- Base plate of a light indoor teaching car; 20,000 a year. Datum: centre of the top face; x across, y along, z up.
- Four gearmotors below: mounting faces at x = ±46.3, shafts at y = ±57.5, z = −15.5. From each shaft toward y = 0: 4.2 mm pip at 11.5; two M3 screws at 20.5, 17.5 apart in z; lug 4.8 wide at 30.2 to 33.3, 0.9 proud. A 9 mm sleeve turns round the shaft.
- Wheels, 60.6 mm across, start at x = ±52.
- M3 posts: (±44.2, −84), (±55.7, 0), (±42.2, 84).
- Board holes, for screws up to M3: (−9, 31.5), (18.94, 31.5), (24.02, −20.57), (−24.24, −19.3); 58 × 49 centred on (14, 0); (14, 31.5), (−9, −26.5), (14, −26.5).
- A plug, 4.5 × 5.8, passes at (14.8, 18.2).
- Wheel load: 10 N, 21 mm outside the mounting face, with 2.6 N sideways at the floor, z = −45.8.
- Nothing below z = −30.8.

The plate has to carry four motors on upright faces and stay light. I stamp it from 1.5 mm aluminium 5052-H32 and bend four flanges down from the same sheet, which saves separate brackets. This alloy takes the 1.5 mm inside bend radius.

Each flange is 54.2 mm long and reaches 28 mm below the top face. The wheel's loads bend its root with 10 × 21 + 2.6 × 45 = 327 N mm, about 16 MPa. Slots 1.6 mm wide beside each bend keep the sheet from tearing. Two board holes, at (43, ±24.5), end only 0.2 mm from where a bend starts, and bending would pull them out of round. So I leave these two out of the stamping and drill them to 3.2 mm after bending, in a jig that finds the plate by its stamped holes. That is 40,000 holes a year to drill. The model shows the finished plate, with both in place. The four 3.8 mm holes at x = ±41.7 end 1.2 mm from a bend and stay stamped: nothing in the brief uses them, so they may go slightly oval.

The shaft hole is 12 mm, clear of the turning sleeve. The pip gets 4.5 mm, the screws 3.2 mm and the lug a 5.5 mm slot.

The waist is 92.8 mm wide, to stay inside the wheels. At the posts at y = −84 that would leave only 0.6 mm of metal beside a hole, so the edge steps out to x = 49.4 there and leaves 3.4 mm. The plug's slot is 5 × 8.7 mm.

CAD program (build123d, mm):

```python
"""Lower deck. Its top face is z = 0."""

from functools import cache
from build123d import *

WHEEL_R = 30.3
AXLE_Y = 57.5
SHEET = 1.5
BEND_R = 1.5
DECK_Z = WHEEL_R + 15.5  # top of the lower deck
DECK_HALF = 127.5
NOSE_ARCS = [(140, 16.5), (75, 19.5), (25, 60)]  # radius and turn of each arc, from the tip to a horn
HORN_Y = 92.8
TAB_X = 73.5
FLANGE_X = 47.8  # outer face
FLANGE_Y = (19.3, 73.5)
FLANGE_DEPTH = 28
FLANGE_R = 3
RELIEF_W, RELIEF_X = 1.6, 43.8  # slots beside each bend
LOWER_WAIST, LOWER_EAR, LOWER_TAB = 46.4, 49.4, 13.4
EAR_RAMP = (78.5, 82.5)
HORN_R, TAB_R, EDGE_R = 7.3, 4, 0.8
SHAFT_HOLE, PIP_HOLE = 12, 4.5
LUG_SLOT = (30.8, 8.7, 5.5)  # from the axle, length, width
M3_HOLE = 3.2
POSTS = [(44.2, -84), (55.7, 0), (42.2, 84)]  # on both sides
BIG_HOLE = (97.3, 19)
END_SLOT = (115, 63)  # y, length
HORN_SLOT = ((37.5, 113.4), (62.6, 98.7))
SLOT_W = 3
WINDOW = (23.6, 10.2, 20.2)  # x of its middle, width, length; over each free shaft end
WINDOW_STEP = (4, 6.7)
NUT_SLOT = (27.5, 37.2, 2.8, 12)  # x, y, width, length
TAB_SLOT = (47.7, 4.3, 14.5)
LEAD_SLOT = (14.8, 18.2, 5, 8.7)  # in both decks; it passes a JST PH plug
VENT_X, VENT_Y, VENT_SIZE = (15.8, 24.2, 32.6), 92.5, (4.5, 8)
HOLES_FOUR = [(7, 124, 3.2), (46.2, 115.5, 3.2), (58, 108.5, 3.2), (49.2, 98.6, 3.2), (68.8, 6.9, 3.4)]  # x, y, d in each quarter
HOLES_SIDES = [(31.3, 26, 4.5), (32, 107, 4.2), (41.7, 36.2, 3.8), (41.7, 53.8, 3.8), (4.7, 84, 3.4), (44, -11.7, 3.2)]
HOLES_ENDS = [(0, 26, 4), (0, 57.4, 4), (17.2, 43.7, 3.2), (-20.2, 43.7, 3.2), (17.2, 81.5, 3.2), (-20.2, 81.5, 3.2)]
HOLES_SINGLE = [(0, -3.4, 4)]
BOARD_AT = (-9, 31.5)  # the hole that the Uno and the Pi Zero share
UNO_HOLES = [(0, 0), (27.94, 0), (33.02, -52.07), (-15.24, -50.8)]  # Arduino Uno R3, from that hole
PI_ZERO_PITCH = (23, 58)  # Raspberry Pi Zero
PI_X, PI_PITCH = 14, (58, 49)  # Raspberry Pi: x of its middle; its two holes at x = 43 are drilled after bending
HOLES_UPPER = [(38, 29.3, 3.2), (38, 45, 3.2)]  # in each quarter of the upper deck only
MOUNT_X = 20.5
MOUNT_PITCH = 17.5
PIP = (11.5, 4.2, 1.8)
SIDES = (-1, 1)


def nose_line():
    """From the deck's tip round to a horn, where it meets y = HORN_Y."""
    with BuildLine() as line:
        at, way = (0, DECK_HALF), (1, 0)
        for radius, turn in NOSE_ARCS:
            arc = JernArc(at, way, radius, -turn)
            at, way = arc @ 1, arc % 1
    return split(line.line, Plane(origin=(0, HORN_Y, 0), z_dir=(0, 1, 0)), mode=Mode.PRIVATE)


def deck_outline(edge, horn_r):
    """A whole outline from one quarter's edge, (x, y, corner radius) from the tab to the horn's root."""
    nose = nose_line()
    horn = nose.vertices().sort_by(Axis.X)[-1]
    with BuildSketch() as outline:
        with BuildLine():
            add(nose)
            Polyline((0, DECK_HALF), (0, 0), (TAB_X, 0), *[p[:2] for p in edge], (horn.X, horn.Y))
        make_face()
        for x, y, radius in [*edge, (horn.X, horn.Y, horn_r)]:
            if radius:
                fillet(outline.vertices().sort_by_distance((x, y, 0))[0], radius)
        mirror(about=Plane.YZ)
        mirror(about=Plane.XZ)
    return outline.sketch


def quarters(x, y):
    return [(sx * x, sy * y) for sx in SIDES for sy in SIDES]


def deck_holes(upper=False):
    """(x, y, d) of each round hole."""
    holes = [(*at, d) for x, y, d in HOLES_FOUR + HOLES_UPPER * upper for at in quarters(x, y)]
    holes += [(s * x, y, d) for x, y, d in HOLES_SIDES + [(*p, M3_HOLE) for p in POSTS] for s in SIDES]
    holes += [(x, s * y, d) for x, y, d in HOLES_ENDS + [(0, *BIG_HOLE)] for s in SIDES]
    x0, y0 = BOARD_AT
    boards = {(x0 + x, y0 + y) for x, y in UNO_HOLES}
    boards |= {(x0 + x, y0 - y) for x in (0, PI_ZERO_PITCH[0]) for y in (0, PI_ZERO_PITCH[1])}
    boards |= {(PI_X + x, y) for x, y in quarters(PI_PITCH[0] / 2, PI_PITCH[1] / 2)}
    return holes + HOLES_SINGLE + [(*at, M3_HOLE) for at in sorted(boards)]


@cache
def deck_openings(upper=False):
    with BuildSketch() as openings:
        with Locations((0, END_SLOT[0])):
            SlotOverall(END_SLOT[1], SLOT_W)
        inner, outer = map(Vector, HORN_SLOT)
        SlotCenterPoint((inner + outer) / 2, outer, SLOT_W)
        with Locations((WINDOW[0], AXLE_Y)):
            Rectangle(*WINDOW[1:])
        with Locations((WINDOW[0] - WINDOW[1] / 2, AXLE_Y)):
            Rectangle(2 * WINDOW_STEP[0], WINDOW_STEP[1])
        with Locations(NUT_SLOT[:2]):
            Rectangle(*NUT_SLOT[2:])
        with Locations((TAB_SLOT[0], 0)):
            Rectangle(*TAB_SLOT[1:])
        if upper:
            with Locations(*[(x, VENT_Y) for x in VENT_X]):
                Rectangle(*VENT_SIZE)
        mirror(about=Plane.YZ)
        mirror(about=Plane.XZ)
        with Locations(LEAD_SLOT[:2]):
            Rectangle(*LEAD_SLOT[2:])
        fillet([v for v in openings.vertices() if abs(v.Y) < HORN_SLOT[1][1] - SLOT_W / 2], EDGE_R)
        for x, y, d in deck_holes(upper):
            with Locations((x, y)):
                Circle(d / 2)
    return openings.sketch


BEND_X = FLANGE_X - SHEET - BEND_R  # where each bend starts


@cache
def lower_plate():
    """The flat part of the lower deck."""
    near, far = FLANGE_Y
    edge = [(TAB_X, LOWER_TAB, TAB_R), (LOWER_WAIST, LOWER_TAB, 1.5),
            (LOWER_WAIST, near - RELIEF_W, EDGE_R), (RELIEF_X, near - RELIEF_W, 0.75), (RELIEF_X, near, 0.75), (BEND_X, near, 0),
            (BEND_X, far, 0), (RELIEF_X, far, 0.75), (RELIEF_X, far + RELIEF_W, 0.75), (LOWER_WAIST, far + RELIEF_W, EDGE_R),
            (LOWER_WAIST, EAR_RAMP[0], 5), (LOWER_EAR, EAR_RAMP[1], 7), (LOWER_EAR, HORN_Y, 1.5)]
    return deck_outline(edge, HORN_R) - deck_openings()


@cache
def flange_face():
    """The two flanges of one side, below their bends: x along the deck from its middle, y up from the axle."""
    top, bottom = DECK_Z - WHEEL_R - SHEET - BEND_R, DECK_Z - WHEEL_R - FLANGE_DEPTH
    with BuildSketch() as flange:
        with Locations((FLANGE_Y[0], bottom)):
            Rectangle(FLANGE_Y[1] - FLANGE_Y[0], top - bottom, align=Align.MIN)
        fillet(flange.vertices().group_by(Axis.Y)[0], FLANGE_R)
        with Locations((AXLE_Y, 0)):
            Circle(SHAFT_HOLE / 2, mode=Mode.SUBTRACT)
            with Locations((-PIP[0], 0)):
                Circle(PIP_HOLE / 2, mode=Mode.SUBTRACT)
            with Locations(*[(-MOUNT_X, s * MOUNT_PITCH / 2) for s in SIDES]):
                Circle(M3_HOLE / 2, mode=Mode.SUBTRACT)
            with Locations((-LUG_SLOT[0], 0)):
                SlotOverall(*LUG_SLOT[1:], mode=Mode.SUBTRACT)
        mirror(about=Plane.YZ)
    return flange.sketch


plate, flanges = lower_plate(), flange_face()
with BuildPart() as deck:
    extrude(Plane(origin=(FLANGE_X, 0, WHEEL_R - DECK_Z), x_dir=(0, 1, 0), z_dir=(1, 0, 0)) * flanges, -SHEET, dir=(1, 0, 0))
    with BuildSketch(Plane.XY):
        with Locations(*[(BEND_X, s * sum(FLANGE_Y) / 2) for s in SIDES]):
            Rectangle(SHEET, FLANGE_Y[1] - FLANGE_Y[0], align=(Align.MIN, Align.CENTER))
        root = [Pos(BEND_R, 0, -SHEET - BEND_R) * f for f in faces()]
    deck.pending_faces.clear()
    revolve(root, Axis((BEND_X, 0, -SHEET - BEND_R), (0, -1, 0)), 90)
    mirror(about=Plane.YZ)
    extrude(plate, SHEET, dir=(0, 0, -1))

result = deck.part
```
